Rear shell of a toy robot's ball-shaped head. It closes the head and gives a marker lid something to click into. Origin at the head's centre, y forward, z up, mm.
- Sphere of radius 50; the face shell meets it at y 0. Three 4.6 mm bosses of that shell end at y 18, at (x, z) = (0, 39) and (±29, −26.5), with pilots for 2.2 × 6.5 screws.
- The lid shuts against y −39.6. Its catch is 13 wide, from z 23.5 to 25.1, and reaches 1.3 further in.
- Ears on the x axis, 39 across, flange of radius 21.3 from |x| 42.7 to 43.8.
- Neck 48 across, flange of radius 27 from z −36.3 to −34.9.
- Crest screws at (±10, 0), roof at z 47.
- It must carry 600 g when a child lifts the toy by its head.
- 40,000 a year.

The lid needs a flat to close on, so the sphere is cut at y −39.6. In that flat a pocket 15 × 2.6 mm and 1.7 mm deep receives the catch, with 0.4 mm to spare at its floor. A thickened block behind keeps the pocket closed.

The other shell's bosses end at y 18, well beyond the seam. Three tubes therefore run from the back right across it, each with a shallow socket that centres the boss. The screw heads sit deep in these wells, and the short 6.5 mm screws still reach.

Half-round openings in the seam, with ribs inside, trap the flanges of ears and neck as the head closes. Lifting loads pass from the neck's flange into the floor, which is 1.4 mm thick; the rest is 1.2 mm to save weight. It is moulded in ABS and drawn along y, so wells, pocket and ribs need no slides.

The part in FreeCAD (millimetres):

```python
"""Head back."""

import math

import FreeCAD as App
import Part
from FreeCAD import Vector

WALL, THIN = 1.4, 1.1  # floor and screw seats; walls of the screw wells and behind the catch's pocket
SKIN = 1.2  # the shell, apart from its floor
GAP = 0.2
RIB_DRAFT = 0.6
ROOT = 0.6  # the radius in a shell's inside corners
FAR = 150  # a cut of this size goes through everything
SMALL_CLEAR, SMALL_BOSS, SMALL_WELL = 2.5, 4.6, 5
SPIGOT = 1.2
CATCH_W, CATCH_Z, CATCH_BITE = 17, 149.5, 1.3
HEAD_Y, HEAD_Z, HEAD_R = 64, 126, 50
HEAD_FLAT = 24.4  # y of the flat that the lid shuts against; this, CATCH_Z, HEAD_Y and HEAD_Z are measured from the toy's origin, not the head's centre
HEAD_FLOOR, HEAD_ROOF = -38, 47
HEAD_SCREWS, HEAD_SEAT = [(0, 39), (-29, -26.5), (29, -26.5)], 18
CREST_SCREW = (10, 0)
EAR_R = 19.5
EAR_FLANGE_R, EAR_FLANGE_X, EAR_RIB = 21.3, 42.7, 6
NECK_R = 24
NECK_FLANGE_R = 27
NECK_RIB = 10


def slope(angle):
    return math.tan(math.radians(angle))


def both(*places):
    """Each place on the left and on the right."""
    return [(side * x, y) for x, y in places for side in (-1, 1)]


FLANGE_Z = HEAD_FLOOR + WALL + 0.35  # the collar's flange, clear of the draft on the head's floor


def across(axis, at, place):
    """A point on the plane square to an axis. Places on it are (y, z), (x, z) or (x, y)."""
    u, v = place
    return {"x": Vector(at, u, v), "y": Vector(u, at, v), "z": Vector(u, v, at)}[axis]


def boss(places, root, tip, d, axis="z", draft=RIB_DRAFT):
    """Round bosses that narrow from root to tip, where they are d across."""
    length = abs(tip - root)
    solids = []
    for place in places:
        base = across(axis, root, place)
        way = across(axis, tip, place) - base
        if draft:
            solids.append(Part.makeCone(d / 2 + length * slope(draft), d / 2, length, base, way))
        else:
            solids.append(Part.makeCylinder(d / 2, length, base, way))
    return solids


def bore(places, mouth, floor, d, axis="z", draft=0):
    """Round holes, d across at their floor."""
    return boss(places, mouth, floor, d, axis, draft)


def outline(place, at, width, height, axis, corner=0):
    """A rectangle on the plane square to an axis, with round corners if corner is given."""
    u, v = place
    a, b = width / 2 - corner, height / 2 - corner
    centres = [(u + a, v + b), (u - a, v + b), (u - a, v - b), (u + a, v - b)]
    if not corner:
        points = [across(axis, at, centre) for centre in centres]
        return Part.makePolygon(points + points[:1])
    arcs = []
    for i, (cu, cv) in enumerate(centres):
        angles = [math.radians(90 * i + turn) for turn in (0, 45, 90)]
        arcs.append([across(axis, at, (cu + corner * math.cos(t), cv + corner * math.sin(t))) for t in angles])
    edges = []
    for i, arc in enumerate(arcs):
        edges.append(Part.Arc(*arc).toShape())
        edges.append(Part.LineSegment(arc[2], arcs[(i + 1) % 4][0]).toShape())
    return Part.Wire(edges)


def rib(places, root, tip, size, axis="z", corner=0, draft=RIB_DRAFT):
    """Ribs or blocks that narrow from root to tip, where they have the size given."""
    solids = []
    for place in places:
        ends = []
        for at, grow in ((root, abs(tip - root) * slope(draft)), (tip, 0)):
            radius = corner + grow if corner else 0
            ends.append(outline(place, at, size[0] + 2 * grow, size[1] + 2 * grow, axis, radius))
        solids.append(Part.makeLoft(ends, True, True))
    return solids


def pocket(places, mouth, floor, size, axis="z", corner=0, draft=0):
    return rib(places, mouth, floor, size, axis, corner, draft)


def trim(shape, point, normal):
    """Cuts off what lies beyond a plane."""
    beyond = Part.makeBox(4 * FAR, 4 * FAR, 2 * FAR, Vector(-2 * FAR, -2 * FAR, 0))
    beyond.Placement = App.Placement(Vector(*point), App.Rotation(Vector(0, 0, 1), Vector(*normal)))
    return shape.cut(beyond)


def ball(r):
    """A sphere with its poles on y and its seam towards -z."""
    sphere = Part.makeSphere(r)
    turn = App.Rotation(Vector(0, 1, 0), 90) * App.Rotation(Vector(1, 0, 0), -90)
    sphere.Placement = App.Placement(Vector(0, 0, 0), turn)
    return sphere


def head_form(side, inset=0):
    """The front (1) or the back (-1) of the helmet."""
    form = ball(HEAD_R - inset)
    form = trim(form, (0, 0, 0), (0, -side, 0))
    form = trim(form, (0, 0, HEAD_FLOOR + inset * WALL / SKIN), (0, side * slope(RIB_DRAFT), -1))
    form = trim(form, (0, 0, HEAD_ROOF - inset), (0, side * slope(RIB_DRAFT), 1))
    form = trim(form, (0, HEAD_FLAT - HEAD_Y + inset, 0), (0, -1, 0))
    if inset == SKIN:
        flats = [face for face in form.Faces if isinstance(face.Surface, Part.Plane) and abs(face.CenterOfMass.y) > 1]
        form = form.makeFillet(ROOT, [edge for face in flats for edge in face.Edges if isinstance(edge.Curve, Part.Circle)])
    return form


def head_openings(shell, side):
    """Seats for ears and collar on the seam, each with ribs behind its flange."""
    ribs = []
    reach = side * HEAD_R
    ear_y = math.sqrt(EAR_FLANGE_R ** 2 - EAR_RIB ** 2)
    for z in (-EAR_RIB, EAR_RIB):
        ribs += rib(both((EAR_FLANGE_X + 1, z)), reach, side * (ear_y + 0.5), (5, 1), "y")
        ribs += rib(both((EAR_FLANGE_X - 1, z)), reach, side * (ear_y - 4), (1.6, 1.2), "y")
    neck_y = math.sqrt(NECK_FLANGE_R ** 2 - NECK_RIB ** 2)
    ribs += rib(both((NECK_RIB, FLANGE_Z + 0.8)), reach, side * (neck_y + 0.6), (1, 4.4), "y")
    ribs += rib(both((NECK_RIB, FLANGE_Z + WALL + 1)), reach, side * (neck_y - 3), (1.2, 1.8), "y")
    shell = shell.fuse(ribs[0].multiFuse(ribs[1:]).common(head_form(side, SKIN / 2)))

    holes = []
    for way in (-1, 1):
        holes += bore([(0, 0)], way * HEAD_R, way * (EAR_FLANGE_X + 1.5), 2 * EAR_R + 0.5, "x")
    holes += bore([(0, 0)], HEAD_FLOOR - 1, FLANGE_Z, 2 * NECK_R + 0.3)
    holes += bore(both(CREST_SCREW), HEAD_R, HEAD_ROOF - 2, SMALL_CLEAR)
    for hole in holes:
        shell = shell.cut(hole)
    return shell


def make_head_back():
    shell = head_form(-1).cut(head_form(-1, SKIN))
    for post in boss(HEAD_SCREWS, -HEAD_R, HEAD_SEAT + SPIGOT, SMALL_WELL + 2 * THIN, "y"):
        shell = shell.fuse(post.common(ball(HEAD_R - SKIN / 2)))
    shell = head_openings(shell, -1)
    holes = bore(HEAD_SCREWS, HEAD_SEAT + SPIGOT, HEAD_SEAT, SMALL_BOSS + GAP, "y", draft=8)
    holes += bore(HEAD_SCREWS, -HEAD_R, HEAD_SEAT - WALL, SMALL_WELL, "y", draft=RIB_DRAFT)
    holes += bore(HEAD_SCREWS, HEAD_SEAT, HEAD_SEAT - WALL, SMALL_CLEAR, "y")
    for hole in holes:
        shell = shell.cut(hole)
    catch, flat = [(0, CATCH_Z - HEAD_Z + 0.45)], HEAD_FLAT - HEAD_Y
    shell = shell.fuse(rib(catch, flat + SKIN, flat + CATCH_BITE + 0.4 + THIN, (CATCH_W + GAP, 4.8), "y", 1.5)[0])
    shell = shell.cut(pocket(catch, flat, flat + CATCH_BITE + 0.4, (CATCH_W - 2, 2.6), "y", 0.5)[0])
    return shell.removeSplitter()


result = make_head_back()
Part.show(result)
```
